The left half of a binocular head swings about the incoming beam to set eye spacing from 48 to 75 mm, each eyepiece standing 43 mm from the hinge axis. Heights count from the hinge face, where this half lies on a right half with a knuckle 38 mm across. That knuckle is round about the hinge axis, but its flat sides run on to 28.2 mm from the axis, towards its own eyepiece. A hinge bush 19.95 mm in diameter passes through; its 28 mm flange, over a wave washer pressing with 90 N, fills the space from 3 to 5.9 mm. A 3 mm stop pin stands up 2 mm at 14.5 mm radius. An 18 mm square rhomboid prism carries the beam outwards, and the eyepiece tube rests at 30 mm, with a foot 25.8 mm across that needs 0.6 mm of centring each way. A thin cover closes the outer side, down to 29.7 mm below the hinge face. Where it starts, 28.2 mm from the axis, it is 38.1 mm wide, and so is the right half's. We build 1,000 heads a year.

Prism, hinge and eyepiece seat must stay square to each other, so I mill them in one piece of 6061 and anodise it black. A 20 mm bore turns on the bush, with a 29 mm counterbore for washer and flange. The prism's floor is at 6.3 mm, just 0.4 mm above the flange.

The prism slides in from the side. Its pocket is 30.3 mm wide, so the 6.1 mm corner radii left by the cutter miss the square glass.

Above it, a 5 mm shelf carries the eyepiece tube. Its 27 mm hole leaves the 0.6 mm for centring, done by three M2 screws.

An arc slot 3.2 mm wide and 2.2 mm deep runs over the stop pin and ends the swing at both spacings, 53.6° apart. A spine reaches down beside the lower knuckle to hold the cover's screws. Its pointed inner edge stays 1.7 mm clear of the knuckle's round part. The knuckle's flat sides come closer: at 48 mm a slanting face of the spine lies along one. At 19 mm from the axis, like that side, it would have no gap and might end the swing before the pin does, so I set both slanting faces back by 0.2 mm. The right half's spine meets this half's knuckle in the same way, and I ask its designer to take 0.2 mm off its slanting faces too. The two covers must give way as well: with sharp edges their nearest corners overlap by 0.08 mm at 48 mm. I ask their designer for a 0.5 mm chamfer on the outer edges that run along the knuckles' ends, which leaves the covers 0.47 mm apart. Only with both of these changes is the pin sure to be what ends the swing at 48 mm.

The part in CadQuery (millimetres):

```python
"""Left carrier. z = 0 lies 32 mm below the hinge face."""

from math import acos, cos, degrees, radians, sin, tan
import cadquery as cq

PITCH = {2: 0.4, 2.5: 0.45, 3: 0.5, 4: 0.7}

REACH, KNUCKLE_R, HOUSING_Z, SPLIT_Z, HOUSING_TOP, PRISM = 43, 19, 2, 32, 62, 18
WIDE, NARROW = (degrees(acos(spacing / 2 / REACH)) for spacing in (75, 48))
COVER_X = KNUCKLE_R * tan(radians(NARROW))
PRISM_Z, PRISM_ROOM, PIVOT_SEAT, SHELF_T = 38.3, PRISM / 2 + 6.15, 3, 5
COVER_SCREWS = [(32.5, 7), (32.5, 58)]
HINGE_STOP_R = 14.5
SWING_GAP = 0.2  # from the spine's slanting faces to the right knuckle's flat sides, at 48 mm spacing
SOCKET_D = 27
CENTRING = (0, 115, -115)  # these screws collimate an eyepiece tube by 0.6 each way


def polar(r, angle):
    return r * cos(radians(angle)), r * sin(radians(angle))


def tapped(plane, points, d, depth):
    """Blind threads, drilled two pitches deeper."""
    return (
        cq.Workplane(plane)
        .pushPoints(points)
        .circle(d / 2)
        .extrude(-depth)
        .pushPoints(points)
        .circle((d - PITCH[d]) / 2)
        .extrude(-(depth + 2 * PITCH[d]))
    )


half = KNUCKLE_R - 2.1

# Half of the hinged head: its knuckle, a spine, and the shelf for the eyepiece tube.
knuckle = (
    cq.Workplane("XY", origin=(0, 0, SPLIT_Z))
    .moveTo(0, -KNUCKLE_R)
    .lineTo(COVER_X, -KNUCKLE_R)
    .lineTo(COVER_X, KNUCKLE_R)
    .lineTo(0, KNUCKLE_R)
    .threePointArc((-KNUCKLE_R, 0), (0, -KNUCKLE_R))
    .close()
    .extrude(HOUSING_TOP - SPLIT_Z)
)

nose = (KNUCKLE_R + SWING_GAP) / sin(radians(2 * NARROW))
corner = KNUCKLE_R + SWING_GAP / cos(radians(2 * NARROW))  # the cosine is negative
side = [(COVER_X, corner), (COVER_X, half), (36, half)]
spine = (
    cq.Workplane("XY", origin=(0, 0, HOUSING_Z + 0.3))
    .polyline([(nose, 0)] + [(x, -y) for x, y in side] + side[::-1])
    .close()
    .extrude(HOUSING_TOP - HOUSING_Z - 0.3)
    .cut(
        cq.Workplane("XY")
        .box(40 - COVER_X, 40, HOUSING_Z + 2.7, centered=(False, True, False))
        .translate((COVER_X, 0, 0))
    )
)

shelf = (
    cq.Workplane("XY", origin=(0, 0, HOUSING_TOP - SHELF_T))
    .moveTo(30, -half)
    .lineTo(REACH, -half)
    .threePointArc((REACH + half, 0), (REACH, half))
    .lineTo(30, half)
    .close()
    .extrude(SHELF_T)
)

body = knuckle.union(spine).union(shelf)
body = body.cut(cq.Workplane("XY").center(REACH, 0).circle(SOCKET_D / 2).extrude(HOUSING_TOP))

for angle in CENTRING:
    body = body.cut(
        cq.Workplane("YZ", origin=(SOCKET_D / 2 - 1, 0, 0))
        .circle(1)
        .extrude(7)
        .rotate((0, 0, 0), (0, 0, 1), angle)
        .translate((REACH, 0, HOUSING_TOP - SHELF_T / 2))
    )

prism_room = (
    cq.Workplane("YZ", origin=(-PRISM / 2 - 0.5, 0, PRISM_Z + (PRISM + 0.4) / 2))
    .rect(2 * PRISM_ROOM, PRISM + 0.4)
    .extrude(40 + PRISM / 2 + 0.5)
    .edges("|X")
    .fillet(6.1)
)
body = body.cut(prism_room)

screws = tapped(cq.Plane.named("XZ", origin=(0, -half, 0)), COVER_SCREWS, 2, 4.7)
body = body.cut(screws).cut(screws.mirror("XZ"))

# Pivot bore and its seat
body = body.cut(
    cq.Workplane("XY", origin=(0, 0, SPLIT_Z)).circle(20 / 2).extrude(HOUSING_TOP - SPLIT_Z)
).cut(
    cq.Workplane("XY", origin=(0, 0, SPLIT_Z + PIVOT_SEAT))
    .circle(29 / 2)
    .extrude(HOUSING_TOP - SPLIT_Z - PIVOT_SEAT)
)

# Slot for the hinge stop
start, end = -2 * NARROW + 0.4, -2 * WIDE - 0.4
middle = (start + end) / 2
inner, outer = HINGE_STOP_R - 3.2 / 2, HINGE_STOP_R + 3.2 / 2
way = (
    cq.Workplane("XY", origin=(0, 0, SPLIT_Z))
    .moveTo(*polar(inner, start))
    .threePointArc(polar(inner, middle), polar(inner, end))
    .threePointArc(
        tuple(p + t for p, t in zip(polar(HINGE_STOP_R, end), polar(3.2 / 2, end + 90))),
        polar(outer, end),
    )
    .threePointArc(polar(outer, middle), polar(outer, start))
    .threePointArc(
        tuple(p + t for p, t in zip(polar(HINGE_STOP_R, start), polar(3.2 / 2, start - 90))),
        polar(inner, start),
    )
    .close()
    .extrude(2.2)
)

result = body.cut(way)
```
